Operators set how far a resin valve draws back by turning a threaded stem with their fingers; this is the knob for it. Datum: top of the valve's cap on the stem's axis, heights in mm.

The stem has an M5 thread of 0.8 pitch up to height 3.3. Above that it is 3.98 in diameter up to height 16, with a 2 mm cross hole at height 9. An M5 jam nut, 8 across flats and 2.5 high, lies on the cap and has to be reached with a thin spanner. From this setting the stem may go in by 0.8 and no further, or the valve's rods would stand wrong. It may come out by 2. Expect finger torque of about 0.3 N m, sticky gloves and solvent. One per machine, 200 a year.

The knob is also the inward stop. Its hub, 8 mm across, ends 0.8 mm above the jam nut, so it lands on the nut after exactly one turn of the thread.

The head starts at height 6, which leaves 3.5 mm over the nut for a spanner. It is 16 mm across and 15 mm high, and knurled for gloved fingers.

A blind 4 mm bore takes the stem's end and leaves the top closed, so resin can't run in. A 2 x 12 mm pin through head and stem carries the torque: 0.3 N m over the stem's 4 mm is 75 N at each side, or 24 MPa in the pin. It is pressed into the knob.

Stainless 303 turns well and bears the solvent. The head is turned and knurled on the bar, the hub in soft jaws, and the pin's hole follows in a jig.

The model, in build123d:

```python
"""Stroke knob. Pinned to the stem. Its hub lands on the jam nut before the rods can leave their seats.

The top of the valve's cap, the brief's height 0, is at z = 87 here. The head's knurl isn't drawn.
"""

import math
from build123d import *

UP = (0, 0, 1)
LEFT = (-1, 0, 0)
DOWEL = 5
PRESS = -0.02
DOWEL_IN = 10
DOWEL_ROOM = 0.5
LEAD_IN = 0.4
CAP_TOP = 87
STROKE = 6
BORE_FLOOR = 52
PISTON_H = 14
PISTON_Z = BORE_FLOOR + STROKE
KNOB_IN = 0.8
JAM_T = 2.5
STEM_Z, STEM_END_D = (PISTON_Z + PISTON_H, 103), 4
KNOB_D, KNOB_Z, KNOB_HUB = 16, (93, 108), (8, CAP_TOP + JAM_T + KNOB_IN)
KNOB_PIN = (2, 12)
KNOB_PIN_Z = 96
HOLE_TABLE, TURNED = [], []  # every drilled hole and turned outline, as the shop needs them


def facing(spots, way):
    """Places for screws and tools that go in along way."""
    return [Plane(spot, z_dir=-Vector(way)).location for spot in spots]


def spun(outline):
    """The solid that an outline of (diameter, z) sweeps about z."""
    return Solid.revolve(Face(Wire.make_polygon([(d / 2, 0, z) for d, z in outline])), 360, Axis.Z)


def turn(outline, mode=Mode.ADD):
    """Revolves an outline of (diameter, z) in the open part."""
    with BuildSketch(Plane.XZ) as section:
        Polygon(*[(d / 2, z) for d, z in outline], align=None)
    revolve(section.sketch, Axis.Z, mode=mode)
    TURNED.append(outline)


def hole(spots, way, steps, **entry):
    """Sinks a tool with steps of (diameter, depth) at each spot."""
    tool = spun([(0, 0), *[(d, -depth) for d, depth in steps], *([(0, -steps[-1][1])] if steps[-1][0] else [])])
    with Locations(*facing(spots, way)):
        add(tool, mode=Mode.SUBTRACT)
    HOLE_TABLE.extend(dict(entry, at=tuple(spot), way=tuple(way)) for spot in spots)


def point(d):
    """Length of a drill's point."""
    return d / 2 / math.tan(math.radians(59))


REAM_ROOM = 0.6  # a blind hole is drilled so much deeper than it is reamed


def ream(spots, way, d, depth, end="through"):
    pilot, drilled = round(d - 0.2, 1), depth + REAM_ROOM
    below = [(pilot, depth), (pilot, drilled)] * (end != "through") + [(0, drilled + point(pilot))] * (end == "point")
    hole(spots, way, [(d + 2 * LEAD_IN, 0), (d, LEAD_IN), (d, depth), *below], kind="ream", d=d, depth=depth, pilot=pilot, drilled=drilled, end=end)


def dowel_seat(spots, way, fit, depth=DOWEL_IN, d=DOWEL):
    """A blind hole for a pin that goes in so deep."""
    ream(spots, way, d + fit, depth + DOWEL_ROOM, "point")


(hub, under), (low, high) = KNOB_HUB, KNOB_Z
with BuildPart() as p:
    turn([(0, under), (hub, under), (hub, low), (KNOB_D - 2, low), (KNOB_D, low + 1), (KNOB_D, high - 0.5), (KNOB_D - 1, high), (0, high)])
    dowel_seat([(0, 0, under)], UP, 0, STEM_Z[1] - under, STEM_END_D)
    ream([(KNOB_D / 2, 0, KNOB_PIN_Z)], LEFT, KNOB_PIN[0] + PRESS, KNOB_D)

result = p.part
```
